- Holds a stabilised camera below a drone's payload plate, at the height where it sees past the airframe.
- Datum: z = 0 at the post's lower rim, on its axis; y to the rear.
- Plate above: underside at z = 86.1, 1.9 mm thick, with a 10.6 mm centre hole and three 3.2 mm holes on an 8.6 mm radius, the first toward +y.
- Sheet rail below: top face at z = -1.9, with 2.4 mm holes at (±14, -20) and (±14, 33).
- Camera housing below: its rim is 0.2 mm under z = 0, with 9 mm ears round (±30, -25) and (±30, 38). At its front, y = -29.5, the block of a 17 mm wide latch stands 3 mm out, to y = -32.5. The post should cover housing and block.
- A cable runs down the middle and needs an 8 mm passage; the plate's edge must not chafe it.
- Load: 0.4 kg, centred 80 mm below the rim, at 3 g from any side.
- 1,000 a year, outdoors.

The load is small but hangs low: 12 N × 166 mm = 2.0 N m at the top. A hollow column takes that easily, and moulding gives column, foot and screw bosses in one piece. I use glass-filled nylon for stiffness.

The column is 25.6 mm across at the top and flares to 37 mm at the foot, where the bending passes into a flat roof. With a 1.8 mm wall, stress at the top is about 3 MPa.

The foot follows the housing's four-eared outline and is 7 mm high. Four bosses reach 1.9 mm below its rim and meet the rail. Three more under the column's roof take the plate's screws.

A bush with an 8 mm bore stands up through the plate's hole and 0.5 mm beyond, so the cable touches only plastic. The mould is fed on this bush, out of sight.

The part in FreeCAD (millimetres):

```python
"""Adapter post."""

import math
import FreeCAD as App
import Part
from FreeCAD import Vector

ARM_Z = 359
SHEET_MID = 1.52
SHEET_THICK = 1.9
DRAFT = 1
PILOT = {2.2: 1.75, 2.9: 2.35}
BOSS_D = 5
BOWL_H = 18
TUB_H = 56
TUB_Z = ARM_Z - BOWL_H - TUB_H
POST_H = 27.5
RAIL_Z = TUB_Z - POST_H - SHEET_THICK
DAMPER_GAP = 9.5
SPIDER_Z = RAIL_Z + SHEET_THICK + DAMPER_GAP
SPACER_H = 5
ADAPTER_Z = SPIDER_Z - SPACER_H - SHEET_THICK
FOOT_Z = 174
FOOT_H = 7
GIMBAL_WALL = 1.5
COLUMN = [(18.5, 7), (15.9, 22), (14.1, 40), (13.3, 60), (12.8, ADAPTER_Z - FOOT_Z)]  # radius, height over the foot's rim
COLUMN_SCREW_R = 8.6
CABLE_HOLE = 8
CABLE_BUSH_D = 10.2
EAR_X = 30
EAR_Y = (-25, 38)
EAR_R = 9
WAIST_X = 28
EAR_PROUD = 4.5
MOUNT_FRONT = EAR_Y[0] - EAR_R + EAR_PROUD
SLIDE_SCREWS = [(x, y) for x in (-14, 14) for y in (-20, 33)]
SLIDE_Z = 170.6
LATCH_W = 17
LATCH_OUT = 3


def sin(degrees):
    return math.sin(math.radians(degrees))


def cos(degrees):
    return math.cos(math.radians(degrees))


def tan(degrees):
    return math.tan(math.radians(degrees))


def polar(r, count, start=0):
    return [(r * cos(start + 360 * k / count), r * sin(start + 360 * k / count)) for k in range(count)]


def rod(a, b, d):
    """A cylinder from a to b."""
    axis = Vector(*b) - Vector(*a)
    return Part.makeCylinder(d / 2, axis.Length, Vector(*a), axis)


def pin(a, b, d, draft=DRAFT):
    """A drafted boss or core pin: d across at its tip b, thicker toward its root a."""
    axis = Vector(*b) - Vector(*a)
    length = axis.Length
    return Part.makeCone(d / 2 + length * tan(draft), d / 2, length, Vector(*a), axis)


def inside_corners(part, w, top):
    """The sharp edges along which two faces of a solid meet in a hollow."""
    edges = []
    for edge in part.Edges:
        z = edge.CenterOfMass.z
        start = edge.Vertexes[0].Point
        r = math.hypot(start.x, start.y)
        ceiling = abs(z - (FOOT_H - w)) < 0.01 and r > 20
        column_root = abs(z - FOOT_H) < 0.01 and abs(r - COLUMN[0][0]) < 0.01
        column_top = abs(z - (top - w)) < 0.01
        if ceiling or column_root or column_top:
            edges.append(edge)
    return edges


def ear_outline(inset, z):
    """The outline round the four ears, with its inside corners rounded."""
    ear, corner = EAR_R - inset, 4 + inset
    reach = ear + corner
    # centres of the two corner arcs, seen from the ear's centre
    du = WAIST_X + 4 - EAR_X
    dv = EAR_R - EAR_PROUD + 4
    side = Vector(du, -math.sqrt(reach**2 - du**2), 0)
    end = Vector(-math.sqrt(reach**2 - dv**2), dv, 0)
    to_side, to_end = side * (1 / reach), end * (1 / reach)
    points = [
        side + Vector(-corner, 0, 0),
        side + (Vector(-1, 0, 0) - to_side).normalize() * corner,
        to_side * ear,
        (to_side + to_end).normalize() * -ear,
        to_end * ear,
        end + (Vector(0, -1, 0) - to_end).normalize() * corner,
        end + Vector(0, -corner, 0),
    ]
    ears = []
    for i, j in ((1, 1), (-1, 1), (-1, -1), (1, -1)):
        y = EAR_Y[1] if j > 0 else EAR_Y[0]
        placed = [Vector(i * (EAR_X + p.x), y + j * p.y, z) for p in points]
        ears.append(placed if i * j > 0 else placed[::-1])
    edges = []
    for k, p in enumerate(ears):
        for n in (0, 2, 4):
            edges.append(Part.Arc(p[n], p[n + 1], p[n + 2]).toShape())
        edges.append(Part.LineSegment(p[6], ears[(k + 1) % 4][0]).toShape())
    return Part.Wire(edges)


def eared(inset, z0, z1):
    """The four-eared outline of the gimbal's housings, drawn from its parting at z0 toward z1 with draft."""
    return Part.makeLoft([ear_outline(inset, z0), ear_outline(inset + abs(z1 - z0) * tan(DRAFT), z1)], True, True)


def column(inset=0.0):
    points = [Vector(r - inset, 0, z - inset * (z > 70)) for r, z in COLUMN]
    flank = Part.BSplineCurve()
    flank.interpolate(points)
    first, last = points[0], points[-1]
    rest = Part.makePolygon([last, Vector(0, 0, last.z), Vector(0, 0, 2), Vector(first.x + 0.3, 0, 2), first])
    profile = Part.Face(Part.Wire([flank.toShape()] + rest.Edges))
    return profile.revolve(Vector(0, 0, 0), Vector(0, 0, 1), 360)


def latch_block(z0, z1):
    wires = []
    for z in (z0, z1):
        inset = abs(z - z0) * tan(DRAFT)
        x = LATCH_W / 2 - inset
        back = MOUNT_FRONT + 1 - inset
        front = MOUNT_FRONT - LATCH_OUT + inset
        wires.append(Part.makePolygon([
            Vector(-x, front, z), Vector(x, front, z), Vector(x, back, z), Vector(-x, back, z), Vector(-x, front, z),
        ]))
    return Part.makeLoft(wires, True, True)


def make_adapter_post():
    """The tapered post with its foot, under which the gimbal's rail is screwed."""
    w, top = GIMBAL_WALL + 0.3, COLUMN[-1][1]
    post = eared(0, 0, FOOT_H).fuse(column()).removeSplitter()
    post = post.cut(eared(w, -1, FOOT_H - w)).cut(column(w)).removeSplitter()
    post = post.makeFillet(w / 2, inside_corners(post, w, top))
    post = post.fuse(latch_block(0, FOOT_H - 0.3)).removeSplitter()
    post = post.multiFuse([pin((x, y, FOOT_H - 1), (x, y, SLIDE_Z + SHEET_MID - FOOT_Z), BOSS_D) for x, y in SLIDE_SCREWS]).removeSplitter()
    for x, y in SLIDE_SCREWS:
        post = post.cut(pin((x, y, -3), (x, y, 4.5), PILOT[2.2] - 0.05, 0.5))
    post = post.multiFuse([pin((x, y, top - 1), (x, y, top - 9), 6.8) for x, y in polar(COLUMN_SCREW_R, 3, 90)]).removeSplitter()
    for x, y in polar(COLUMN_SCREW_R, 3, 90):
        post = post.cut(pin((x, y, top + 1), (x, y, top - 9.5), PILOT[2.9] - 0.05, 0.5))
    post = post.fuse(pin((0, 0, top - 0.5), (0, 0, top + SHEET_THICK + 0.5), CABLE_BUSH_D))  # keeps the cable off the plate's edge
    post = post.cut(rod((0, 0, top - 4), (0, 0, top + 4), CABLE_HOLE))
    return post.removeSplitter()


result = make_adapter_post()
Part.show(result)
```
